This closes the lower flank of a mobile robot, in front of battery and fuses, and comes off for service. Two a year.

x is from the robot's middle, z from the floor, depth from the frame's outer face.
- Floor plate: z 88 to 92, its edge at depth 0, with 3.4 mm holes at x −165, 0 and 165, 7 mm inboard, screwed from below.
- Post: 20 mm wide, centred at x −78, face at depth 0, with an M4 nut at z 157.
- Corner guards begin at x ±186.3 and are 4 mm thick. The panel above ends at z 166, but its height scatters by some tenths.
- Free depth: 25 mm inboard, 10 mm outboard.
- Two flat fields for labels, about 115 x 50 and 30 x 40 mm.
- Someone may push it with 50 N. Oil mist, knocks.

With two pieces a year and buttresses, flange and ribs all in one, powder-printed nylon suits it, and it takes knocks.

The panel is 370 x 77.2 x 4 mm. It ends 0.8 mm under the upper panel, which absorbs that panel's scatter. Eleven grooves, 2 mm deep, leave ribs that run lengthwise, the way the cover spans between its supports. Pushed with 50 N midway along 165 mm, it bends with 2.1 N m, about 15 MPa in the ribs.

Three buttresses, 9 mm wide and 19 mm deep at the foot, stand on the floor plate and take thread-forming screws from below. A flange, 8 mm deep, stiffens the top edge and is interrupted round the post, where one M4 screw holds the cover.

Two fields of 119 x 54 and 45 x 47 mm stand 1.5 mm proud for labels; the smaller has a shallow slot beside its label. Two small blind holes sit near one end.

Lengthwise, the corner guards leave the cover 1.3 mm at each end, 2.6 mm in all. Powder-printed nylon scatters by about 0.3%, here 1.1 mm, and grows another 0.7 mm when 20 K warmer, so a panel of 372 mm, with 0.6 mm in all, could jam. The outer screws, 165 mm from the middle one, can be off by 0.5 mm and 0.3 mm in the same way, and a 2.9 mm screw has only 0.25 mm of play to each side in its 3.4 mm hole. So the floor plate's designer is asked to turn its two outer holes into slots of 3.4 x 4.5 mm, lengthwise, which give the screws 0.8 mm to each side.

CAD program (CadQuery, mm):

```python
"""Ribbed cover. The left one, about the chassis' middle."""

import cadquery as cq

WIDTH = 438
SHEET = 2
FLOOR_Z, FLOOR_T, WAIST_Z = 88, 4, 166
COVER_TOP = WAIST_Z - 0.8  # of the guards and ribbed covers: the seam under the side panels takes up the sawn posts' scatter
FLOOR_TOP = FLOOR_Z + FLOOR_T
FRAME_Y = WIDTH / 2 - SHEET
BAR = 20
MID_POST_X = -78
COVER_X = 185  # half the cover's length: 1.3 short of each corner guard, for the print's scatter and its growth when warm
GUARD_T = 4
COVER_SCREW_Z, COVER_LUG_X, COVER_LUG_Y = 157, (-165, 0, 165), 210
RIB_PITCH, RIB_GROOVE, RIBS, COVER_PLATE, COVER_PLATE_AT, COVER_EYES_AT = 6.5, 3, 11, (45, 47), (117.5, 113), (-160, 124)
NAME_PLATE, NAME_PLATE_AT = (119, 54), (12.5, 129)
CLEAR = {2.5: 2.9, 3: 3.4, 4: 4.5, 5: 5.5, 6: 6.6, 8: 9}
PILOT = 2.2


def slab(x0, x1, y0, y1, z0, z1):
    return cq.Workplane("XY", origin=(x0, y0, z0)).box(x1 - x0, y1 - y0, z1 - z0, centered=False)


face, top = -FRAME_Y - GUARD_T, COVER_TOP
front = cq.Workplane("XZ", origin=(0, face, 0))

cover = slab(-COVER_X, COVER_X, face, -FRAME_Y, FLOOR_Z, top)

grooves = (
    cq.Workplane("XZ", origin=(0, face, (FLOOR_Z + WAIST_Z) / 2))
    .rarray(1, RIB_PITCH, 1, RIBS)
    .rect(2 * COVER_X - 8, RIB_GROOVE)
    .extrude(-2)
)
for at, size in (
    (NAME_PLATE_AT, NAME_PLATE),
    (COVER_PLATE_AT, COVER_PLATE),
    (COVER_EYES_AT, (10, 22)),
    ((MID_POST_X, COVER_SCREW_Z), (12, 13)),
    ((-68, 127), (2, 76)),
):
    grooves = grooves.cut(front.moveTo(*at).rect(*size).extrude(-2))
cover = cover.cut(grooves)

# two raised plates, one with a shallow slot
plates = (
    front.moveTo(*NAME_PLATE_AT)
    .rect(*NAME_PLATE)
    .moveTo(*COVER_PLATE_AT)
    .rect(*COVER_PLATE)
    .moveTo(COVER_PLATE_AT[0] + 12.5, COVER_PLATE_AT[1] - 4)
    .slot2D(28, 7, 90)
    .extrude(1.5)
)
cover = cover.union(plates)

eyes = front.pushPoints([(COVER_EYES_AT[0], COVER_EYES_AT[1] + z) for z in (-5, 5)]).circle(5 / 2).extrude(-2)
cover = cover.cut(eyes)

for x in COVER_LUG_X:  # buttresses that stand on the floor plate
    buttress = (
        cq.Workplane("YZ", origin=(x, 0, 0))
        .polyline([
            (-FRAME_Y, FLOOR_TOP),
            (19 - FRAME_Y, FLOOR_TOP),
            (19 - FRAME_Y, FLOOR_TOP + 12),
            (5 - FRAME_Y, top),
            (-FRAME_Y, top),
        ])
        .close()
        .extrude(4.5, both=True)
    )
    cover = cover.union(buttress)

for x0, x1 in ((-COVER_X, MID_POST_X - BAR / 2 - 1), (MID_POST_X + BAR / 2 + 1, COVER_X)):  # the top edge's flange
    cover = cover.union(slab(x0, x1, -FRAME_Y, 8 - FRAME_Y, top - 3, top))

pilots = (
    cq.Workplane("XY", origin=(0, 0, FLOOR_TOP))
    .pushPoints([(x, -COVER_LUG_Y) for x in COVER_LUG_X])
    .circle(PILOT / 2)
    .extrude(11)
)
screw = front.moveTo(MID_POST_X, COVER_SCREW_Z).circle(CLEAR[4] / 2).extrude(-GUARD_T)
cover = cover.cut(pilots).cut(screw)

result = cover
```
